The power switch of a pillar jib crane sits in an opening in the column's front, where rated load puts 52 MPa into the plain 241.3 x 6.35 mm tube, 125,000 times; this part lines the opening and has to replace the section that it removes. Its front lies 139 mm from the column's axis and takes a cover 78 x 92 mm on four M4 screws, 66 mm apart across and 80 mm upward, with a gasket to IP44 in a centred recess of 72 x 74 mm with 11 mm corners. The switch with its cables goes in from the front, 52 mm wide and reaching 20 mm above and 32 mm below the centre, and two earth cores end above it, each on its own M5 screw with a ring terminal 10 mm wide and 5.5 mm of height for terminal, washer and head; 300 a year.

The frame is part of the column's structure, so it is a solid S235 ring, 82 x 100 mm and 44 mm deep, that passes right through the wall and is welded with full penetration. Its two sides are 9 mm wide and give 2 x 9 x 44 = 792 mm². The tube loses an arc of 84 x 6.35 = 533 mm², so the sides have 1.5 times the section cut away.

It is milled, since 300 a year pays for no mould. The window of 64 x 66 mm lets the switch through and leaves a flat land 4 mm wide for the gasket. Head and sill are 17 mm high, to hold the M4 threads outside the gasket. These holes are blind, so water can't follow them inward.

A lug 24 mm wide hangs 11.5 mm into the window from its head and clears the switch by 1.5 mm. Its face is set back 10 mm, so that the earth screws' heads stay behind the cover. Their threads are 11 mm apart, which leaves 1 mm between the terminals.

The part in FreeCAD (millimetres):

```python
"""Cover frame, drawn lying on its back: z = 0 is its front, 139 mm from the column's axis; z points out of the column, y upward."""

import FreeCAD as App
import Part
from FreeCAD import Vector

FRAME_W = 82
FRAME_H = 100
FRAME_T = 44  # through the wall and 11 past it: its sides have 1.5 times the section that is cut away
FRAME_R = 8
WINDOW_W = 64
WINDOW_H = 66
WINDOW_R = 7
COVER_SCREWS = (66, 80)  # apart: across, upward
COVER_SCREW_D = 4
COVER_TAP_L = 12
COVER_DRILL_L = 15
EARTH_LUG = (24, 11.5)  # hangs into the window and takes the earth screws
EARTH_LUG_R = 4
EARTH_LUG_DEPTH = 10
EARTH_PITCH = 11
EARTH_RISE = 27  # above the middle of the window
EARTH_HOLES = [(side * EARTH_PITCH / 2, EARTH_RISE) for side in (-1, 1)]
EARTH_TAP_L = 11
EARTH_DRILL_L = 14
CARRIER_SCREW = 5
PITCH = {4: 0.7, 5: 0.8, 6: 1, 8: 1.25, 10: 1.5, 12: 1.75, 16: 2}  # ISO 261, coarse


def core(d):
    """The tapping drill of a coarse thread."""
    return round(d - PITCH[d], 1)


def block(w, h, t):
    """A box around the z axis, from z = 0 down."""
    return Part.makeBox(w, h, t, Vector(-w / 2, -h / 2, -t))


def uprights(shape, y):
    """The edges along z at y or -y."""
    return [e for e in shape.Edges
            if e.BoundBox.ZLength > 1 and abs(abs(e.CenterOfMass.y) - y) < 0.01]


def hole(d, depth, x, y, z=0):
    """A drill that goes down from (x, y, z)."""
    return Part.makeCylinder(d / 2, depth, Vector(x, y, z), Vector(0, 0, -1))


frame = block(FRAME_W, FRAME_H, FRAME_T)
frame = frame.makeFillet(FRAME_R, uprights(frame, FRAME_H / 2))

recess = block(WINDOW_W, WINDOW_H, EARTH_LUG_DEPTH)
recess = recess.makeFillet(WINDOW_R, uprights(recess, WINDOW_H / 2))
frame = frame.cut(recess)

lug_w, lug_h = EARTH_LUG
lug_y = WINDOW_H / 2 - lug_h
lug = Part.makeBox(lug_w, lug_h, FRAME_T, Vector(-lug_w / 2, lug_y, -FRAME_T))
window = block(WINDOW_W, WINDOW_H, FRAME_T).cut(lug)
window = window.makeFillet(WINDOW_R, uprights(window, WINDOW_H / 2))
window = window.makeFillet(EARTH_LUG_R, uprights(window, lug_y))
frame = frame.cut(window).removeSplitter()

holes = []
for x in (-COVER_SCREWS[0] / 2, COVER_SCREWS[0] / 2):
    for y in (-COVER_SCREWS[1] / 2, COVER_SCREWS[1] / 2):
        holes.append(hole(core(COVER_SCREW_D), COVER_DRILL_L, x, y))
        holes.append(hole(COVER_SCREW_D, COVER_TAP_L, x, y))
for x, y in EARTH_HOLES:
    holes.append(hole(core(CARRIER_SCREW), EARTH_DRILL_L, x, y, -EARTH_LUG_DEPTH))
    holes.append(hole(CARRIER_SCREW, EARTH_TAP_L, x, y, -EARTH_LUG_DEPTH))
for drill in holes:
    frame = frame.cut(drill)

result = frame.removeSplitter()
Part.show(result)
```
